- Carries the yoke of a robot's wafer blades 138 mm below its radial arm, in vacuum. Radii are measured from the vertical axis of rotation.
- Arm above: a flat underside 20 mm wide, from 106 to 169 mm radius. It has 6.6 mm holes at 116 and 162 mm, and places for 4 mm dowels at 124 and 154 mm.
- Blade yoke below: a slot 20 mm wide and 2 mm deep, with M5 screws coming up at 117 and 133 mm.
- The screws and dowels at both ends are vented, so that blind holes shut in no air.
- A microscope stage passes inside 90 mm radius.
- If a hook is caught, 139 N pushes sideways at the blades, 34 mm under the pillar's lower end, with 37 N m of twist.
- Blades must hang square to the arm each time it is rebuilt.
- Make 60 a year.

Twist and sideways push size the section. A bar 19.88 x 36 mm takes the push at 139 N x 150 mm / 2,050 mm³, about 10 MPa, at its fluted section. Stiffness is the better reason for its size. Its inner face stays at 109 mm radius, clear of the stage.

The arm's two screws are 46 mm apart, wider than the bar. The top therefore spreads into a foot, 15 mm thick, that reaches 169 mm radius and blends in with a 6.5 mm fillet. Two 4 mm dowels fix its direction, so it returns to the same place.

At the bottom the 19.88 mm width leaves 0.12 mm in the yoke's slot. One side is pushed against the slot's wall while the M5 screws are tightened.

It is milled from 6061 aluminium. Three flutes, 7 mm wide, take out about 25 g and run out at the lower end, so the cutter leaves there freely.

The model, in OpenSCAD:

```openscad
// Drop pillar. y points up, with y = 0 at the arm's underside; z is the radius from the axis of rotation.

$fn = 96;
eps = 0.01;

ARM_W = 20;
BRACKET_TOP = 169;
PILLAR_LOW = 109;
PILLAR_HIGH = 145;
PILLAR_L = 138;
PILLAR_FOOT = 15;
PILLAR_PLAY = 0.12;  // in the yoke's slot, one flank of which is pushed against the pillar as the screws are tightened
PILLAR_SCREW_Z = [116, 162];
PILLAR_DOWEL_Z = [124, 154];
YOKE_SCREW_Z = [117, 133];
PILLAR_FILLET = 6.5;
FLUTE_W = 7;
FLUTE_START = 22;
FLUTE_DEPTH = 5;
SIDE_FLUTE_Z = 126;
SIDE_FLUTE_START = 12;
SIDE_FLUTE_DEPTH = 3;
DRILL_ANGLE = 140;

PILLAR_HALF = (ARM_W - PILLAR_PLAY) / 2;

// A blind hole up along z: drilled to d, then widened over its first part.
module drill(d, depth, wide, wide_depth) {
    rotate_extrude()
        polygon([
            [0, -eps],
            [wide / 2, -eps],
            [wide / 2, wide_depth],
            [d / 2, wide_depth],
            [d / 2, depth],
            [0, depth + d / 2 / tan(DRILL_ANGLE / 2)]
        ]);
}

module tapped(size, pitch, thread) {
    drill(size - pitch, thread + 3 * pitch, size, thread);
}

module reamed(d, depth) {
    drill(d - 0.2, depth + 1, d, depth);
}

module pillar_holes() {
    // low
    translate([0, 0, PILLAR_SCREW_Z[0]])
        rotate([90, 0, 0])
            tapped(6, 1, 13);

    // high
    translate([0, eps, PILLAR_SCREW_Z[1]])
        rotate([90, 0, 0])
            cylinder(d = 6, h = PILLAR_FOOT + 2 * eps);

    // dowels
    for (z = PILLAR_DOWEL_Z)
        translate([0, 0, z])
            rotate([90, 0, 0])
                reamed(4, 6);

    // yoke
    for (z = YOKE_SCREW_Z)
        translate([0, -PILLAR_L, z])
            rotate([-90, 0, 0])
                tapped(5, 0.8, 13);
}

// It runs out past the pillar's far end.
module flute(across, start) {
    hull()
        for (y = [-PILLAR_L - FLUTE_W / 2, -start - FLUTE_W / 2])
            translate([across, y])
                circle(d = FLUTE_W);
}

module pillar_outline() {
    offset(r = -PILLAR_FILLET)
        offset(delta = PILLAR_FILLET)
            polygon([
                [-PILLAR_L, PILLAR_LOW],
                [0, PILLAR_LOW],
                [0, BRACKET_TOP],
                [-PILLAR_FOOT, BRACKET_TOP],
                [-PILLAR_FOOT, PILLAR_HIGH],
                [-PILLAR_L, PILLAR_HIGH]
            ]);
}

difference() {
    rotate([90, 0, 90])
        linear_extrude(2 * PILLAR_HALF, center = true)
            pillar_outline();

    translate([0, 0, PILLAR_HIGH - FLUTE_DEPTH])
        linear_extrude(FLUTE_DEPTH + eps)
            flute(0, FLUTE_START);

    for (side = [0, 1])
        mirror([side, 0, 0])
            translate([SIDE_FLUTE_DEPTH - PILLAR_HALF, 0, 0])
                rotate([0, -90, 0])
                    linear_extrude(SIDE_FLUTE_DEPTH + eps)
                        flute(SIDE_FLUTE_Z, SIDE_FLUTE_START);

    pillar_holes();
}
```
